A gripper's locating pin is carried by an angle, which bolts to the side of an upright steel tube. The angle's seat reaches past the tube's front, so a pad is needed between them. One per gripper, six a year.

Datum: the middle of the row of holes, 9 mm ahead of the tube's front face.
- The tube is 80 mm square with 4 mm walls and 10 mm corner radii. The pad is welded to its side.
- The row rises 10° toward the front. M8 screws stand at ±19 mm along it and enter 10 mm; 6 mm dowels stand at ±6.5 mm, enter 11 mm and slip in by hand.
- The angle bears through a shim of 54 x 22 mm, centred on the row.
- Behind, a vent hole in the tube begins 56 mm from the datum. Above, another pad begins at 50 mm.
- Load: 294 N in any direction at the pin, 99 mm out from the seat, 79 mm ahead and 46 mm up.

The tube is steel and the pad is welded to it, so S235 plate is the plain choice. It is cut from 15 mm and faced to 14 mm after welding, when the holes are tapped and reamed too. That puts the seat true to the tube's other seats.

At 14 mm thick, neither the screws (10 mm) nor the dowels (11 mm) reach the tube, although the rear screw lies over it.

The pad is 90 x 54 mm. Tilted by 10°, the shim covers about 57 x 31 mm, so it bears fully with metal all round. The rear edge stops 9 mm short of the vent. A strip 38 mm long lies over the tube, and 52 mm overhangs in front.

The pin's 294 N at 99 mm is 29 N m. Up or down, it tips the joint about the shim's edge, 11 mm from the screws. That is 1.3 kN on each, small against about 12 kN of preload at 20 N m.

The part in FreeCAD (millimetres):

```python
"""Side pad.

The solid's x runs to the rear, y up, and z out from the tube's side (z = 0) to the seat (z = 14).
The datum, the middle of the row of holes, lies at x = -197.2, y = 407.9.
"""

import FreeCAD as App
import Part
from FreeCAD import Vector

REAR = Vector(0, 1, 0)
LEAD_IN = 0.5
DOWEL = 6
PAD = 14
SIDE_PAD_Y, SIDE_PAD_Z = (-240, -150), (385, 439)
LONG_SCREWS = 19
LONG_DOWELS = 6.5
PIN_TILT = 10
SIDE_ANGLE_AT = (-327, 380)
SIDE_THICK = 25
SIDE_HOLES_Y = 62


def hole_form(p, d, depth):
    """A hole down from its mouth at p, with a lead-in."""
    bore = Part.makeCylinder(d / 2, depth - LEAD_IN, p - Vector(0, 0, depth))
    lead_in = Part.makeCone(d / 2, d / 2 + LEAD_IN, LEAD_IN, p - Vector(0, 0, LEAD_IN))
    return bore.fuse(lead_in)


def long_row(c, a):
    """Screw, dowel, dowel, screw: the screws' places and the dowels'."""
    return [c - a * LONG_SCREWS, c + a * LONG_SCREWS], [c - a * LONG_DOWELS, c + a * LONG_DOWELS]


SIDE_TILT = App.Rotation(Vector(1, 0, 0), -PIN_TILT)


def side_points(points, z):
    tilted = [SIDE_TILT.multVec(Vector(0, *SIDE_ANGLE_AT) + q) for q in points]
    return [Vector(p.y, p.z, z) for p in tilted]


screws, dowels = long_row(Vector(0, SIDE_HOLES_Y, -SIDE_THICK / 2), REAR)

pad = Part.makeBox(
    SIDE_PAD_Y[1] - SIDE_PAD_Y[0],
    SIDE_PAD_Z[1] - SIDE_PAD_Z[0],
    PAD,
    Vector(SIDE_PAD_Y[0], SIDE_PAD_Z[0], 0),
)
for p in side_points(screws, PAD):
    pad = pad.cut(hole_form(p, 8, PAD))
for p in side_points(dowels, PAD):
    pad = pad.cut(hole_form(p, DOWEL, PAD))

result = pad.removeSplitter()
Part.show(result)
```
